In a robot's neck and upper arms a servo turns the next limb about its length. The hub carries that limb, so that the servo gives only torque. Datum: the servo's face, z toward the limb.

- Servo's horn: face at z = 3, four M2 threads on a 16 mm circle.
- Two bearings 25 × 37 × 7 mm, side by side from z = 7 to 21; inner rings 28.8 mm outside. They come out together with the hub.
- Round it: a 34 mm recess from z = 2.5 to 7, and a fixed plate with a 34 mm hole from z = 21 to 22.5. On the recess's floor stand two fixed screw heads, up to z = 3.9 and as near as 11.25 mm to the axis; the hub must turn clear of them.
- Limb: two half shells that close on a 32 mm diameter beyond z = 25, with M3 screws from ±x at z = 31 and 41. The next servo begins at z = 54.
- Torque 4.8 N m, bending 3 N m; a pull must not reach the servo.
- 300 a year.

Everything here is round, so the hub is turned from aluminium bar. The loads are small: 3 N m on the 25 mm journal gives about 4 MPa.

The bearings sit between a 28 mm shoulder at z = 21, which touches only the inner ring, and a circlip at their other end. A pull on the limb goes through circlip and bearings into the fixed plate, and hub and bearings slide out as one.

The circlip's groove lies at z = 5.7 to 7, over the hub's 5 mm floor, where the metal is thick. Beyond the floor the hub is bored to 20.5 mm. That lets four M2 screws go in from the limb's end, with heads that reach out to 19.8 mm, and it saves weight.

From z = 22, inside the fixed plate's hole, the hub grows to a 32 mm spigot that ends at z = 46. Its 5.75 mm wall takes the radial M3 threads directly, without inserts.

The model, in CadQuery:

```python
"""Twist hub."""

import cadquery as cq

HORN_D = 20.5
HORN_H = 3
HORN_CIRCLE = 16
K5 = 0.01
TWIST_H = 21
SPIGOT_D = 32
SPIGOT_END = 46
SPIGOT_SCREWS = (31, 41)


def stepped(rows, lead=0.4, inside=False):
    """The line (radius, z) of a shaft or bore from rows (diameter, from, to), with a lead-in at each corner that stands out."""
    line, way = [], -1 if inside else 1
    for k, (d, a, b) in enumerate(rows):
        free = [not 0 <= n < len(rows) or way * (d - rows[n][0]) > 2 * lead for n in (k - 1, k + 1)]
        line += [(d / 2 - way * lead, a), (d / 2, a + lead)] if free[0] else [(d / 2, a)]
        line += [(d / 2, b - lead), (d / 2 - way * lead, b)] if free[1] else [(d / 2, b)]
    return line


def groove(d, z, wide):
    """The ring that cuts a groove down to that diameter, from z upward, into a shaft."""
    return cq.Workplane("XY", origin=(0, 0, z)).circle(d).circle(d / 2).extrude(wide)


HUB_FLOOR = HORN_H + 5
HUB_GROOVE = (23.9, TWIST_H - 15.3, 1.3)
HUB_LINES = (stepped([(HORN_D, HORN_H, TWIST_H - 16.8), (25 + K5, TWIST_H - 16.8, TWIST_H), (28, TWIST_H, TWIST_H + 1), (SPIGOT_D, TWIST_H + 1, SPIGOT_END)]),
             stepped([(8, HORN_H, HUB_FLOOR), (HORN_D, HUB_FLOOR, SPIGOT_END)], inside=True))

outer, inner = HUB_LINES
horn_holes = (
    cq.Workplane("XY", origin=(0, 0, HUB_FLOOR))
    .polarArray(HORN_CIRCLE / 2, 45, 360, 4)
    .circle(2.2 / 2)
    .extrude(-5)
)
spigot_holes = (
    cq.Workplane("YZ")
    .pushPoints([(0, z) for z in SPIGOT_SCREWS])
    .circle(3 / 2)
    .extrude(SPIGOT_D, both=True)
)

hub = (
    cq.Workplane("XZ")
    .polyline(outer + inner[::-1])
    .close()
    .revolve(360, (0, 0, 0), (0, 1, 0))
    .cut(groove(*HUB_GROOVE))
    .cut(horn_holes)
    .cut(spigot_holes)
)

result = hub
```
